Brush rollers in a wet cleaning head turn in a ball bearing at each end. The head's end plates are too thin to hold one, so each bearing needs a holder.

- The datum is the end plate's inner face, on the roller's axis; distances run outward. The plate is 4 mm thick and has a 27.3 mm hole, with three M3 threads on a 38 mm circle, one straight above the axis.
- The sealed bearing, 10 × 22 × 6 mm, sits from 0.5 to 6.5 mm. A shoulder on the roller's shaft limits it on the inner side; the holder must keep it from moving outward.
- On the driven end the shaft runs on through, and a pulley starts at 10 mm. A belt cover leaves a radius of 25 mm.
- Radial load is 200 N at 1,000 rpm, from the belt.
- Constant splashing with warm detergent.
- 8,000 a year, one design for all four places.

One shape has to serve driven and idle ends, so it is open in the middle: an 18 mm mouth lets the shaft through, and its lip still stops the bearing's outer ring.

The body drops into the plate's hole with about 0.15 mm of clearance all round. A 3 mm flange, 46 mm across, lies on the plate's outside and takes three screws. The housing ends at 8.5 mm, which leaves 1.5 mm to the pulley, and the flange stays 2 mm inside the belt cover.

Belt pull spreads over the seat as 200/(22 × 6) = 1.5 MPa, little for glass-filled nylon, and that doesn't corrode in detergent. At 8,000 a year it is injection moulded, with the parting in the flange.

A moulded bore shrinks too unevenly for a bearing fit. So the seat is bored afterwards to 21.96 mm, which holds the 22 mm ring with a light press of 0.04 mm while the nylon is dry.

The press doesn't last. Wet nylon with glass grows by about 0.3%, which is 0.07 mm on this bore, so in service the ring sits with a few hundredths of play. The lip and the shaft's shoulder still keep it in place, and since the belt always pulls the same way, the outer ring may be a little loose. It can creep round slowly, though, so look at the seat for wear whenever a bearing is changed.

CAD program (build123d, mm):

```python
"""Bearing housing. z runs outward from the end plate's inner face, on the roller's axis; -x points up."""

import math
from build123d import *

CLEAR = {3: 3.4, 3.5: 4.2, 4: 4.5, 5: 5.5}  # clearance holes
CHEEK_T = 4
HOUSING_PCD = 38
Z = Vector(0, 0, 1)
CUT = Mode.SUBTRACT


def radius_of(corner):
    return corner[2] if len(corner) > 2 else 0


def sketch(plane, corners):
    """A closed outline through corners (u, v), or (u, v, radius) where they are rounded."""
    points, ends = [Vector(c[0], c[1]) for c in corners], []
    for k, p in enumerate(points):
        a, b, r = (points[k - 1] - p).normalized(), (points[(k + 1) % len(points)] - p).normalized(), radius_of(corners[k])
        half = math.acos(max(-1, min(1, a.dot(b)))) / 2
        ends.append((p + a * r / math.tan(half), p + (a + b).normalized() * (r / math.sin(half) - r), p + b * r / math.tan(half)) if r else (p,))
    edges = []
    for here, after in zip(ends, ends[1:] + ends[:1]):
        if len(here) == 3:
            edges.append(Edge.make_three_point_arc(*map(plane.from_local_coords, here)))
        if (after[0] - here[-1]).length > 1e-6:
            edges.append(Edge.make_line(plane.from_local_coords(here[-1]), plane.from_local_coords(after[0])))
    return Face(Wire(edges))


def peg(at, way, length, d, end_d=None):
    """A cylinder or cone from a point along a direction."""
    plane = Plane(origin=at, z_dir=way)
    return Solid.make_cone(d / 2, end_d / 2, length, plane) if end_d and end_d != d else Solid.make_cylinder(d / 2, length, plane)


def holes(seats, d, depth=8, start=0):
    """Holes under screw seats (point, outward direction), from start below the head."""
    add([peg(Vector(p) - out * start, -out, depth, d) for p, out in seats], mode=CUT)


def on_circle(pcd, count, start=0):
    return [(pcd / 2 * math.cos(a), pcd / 2 * math.sin(a)) for a in (math.radians(start + 360 * k / count) for k in range(count))]


ROLLER_SEAT_R, ROLLER_SEAT = 10.98, (0.5, 6.5)  # for a 6900 bearing
stock = 0

with BuildPart() as housing:
    revolve(sketch(Plane.XZ, [(ROLLER_SEAT_R - stock, ROLLER_SEAT[0]), (13.45, 0.5), (13.5, CHEEK_T), (23, CHEEK_T), (23, CHEEK_T + 3), (13.5, CHEEK_T + 3), (13, 8.5), (9, 8.5), (9, ROLLER_SEAT[1]), (ROLLER_SEAT_R - stock * 1.3, ROLLER_SEAT[1])]), Axis.Z)
    holes([((u, v, CHEEK_T + 3), Z) for u, v in on_circle(HOUSING_PCD, 3, 180)], CLEAR[3], 3)

result = housing.part
```
